- Surrounds a cooling fan, so that the air goes through the blades and no finger gets to them from the side.
- Datum: shaft axis, on the front face of the rear grille; z forward, mm.
- Rear grille: a flat steel disc, 177 across. The guard is fixed to it for good and carried by it.
- Fan: 170 across, 1,440 rpm, between z 26 and 55.
- Front grille: its back lies at z 73. It belongs to a cover that is taken off forwards, so the two must not touch.
- A 12 mm test finger must not pass anywhere.
- Dry room air, 12 to 40 °C; 1,500 a year.

A plain ring does both jobs. Its 174 mm bore leaves 2 mm at the blade tips, close enough to keep most air from slipping back round them. It is 70 long and so ends 3 mm behind the front grille: free of the cover, yet far too narrow a gap for the finger.

The ring is steel DC01, 1.5 thick. With that wall its outside matches the 177 mm disc, so the weld runs along flush edges. A strip about π × 175.5 = 551 mm long is laser cut, rolled and seam welded, which needs no tool of its own. The ring is powder coated after it has been welded to the disc.

The model, in FreeCAD:

```python
"""Fan guard."""

import FreeCAD as App
import Part
from FreeCAD import Vector

SHEET = 1.5
FAN_D = 170
GUARD_BORE, GUARD_L = FAN_D + 4, 70  # a ring round the blades, from just behind the grille to the rear grille


def rod(d, z0, z1):
    return Part.makeCylinder(d / 2, abs(z1 - z0), Vector(0, 0, min(z0, z1)))


inside = GUARD_BORE
outside = GUARD_BORE + 2 * SHEET
length = GUARD_L

result = rod(outside, 0, length).cut(rod(inside, 0, length))
Part.show(result)
```
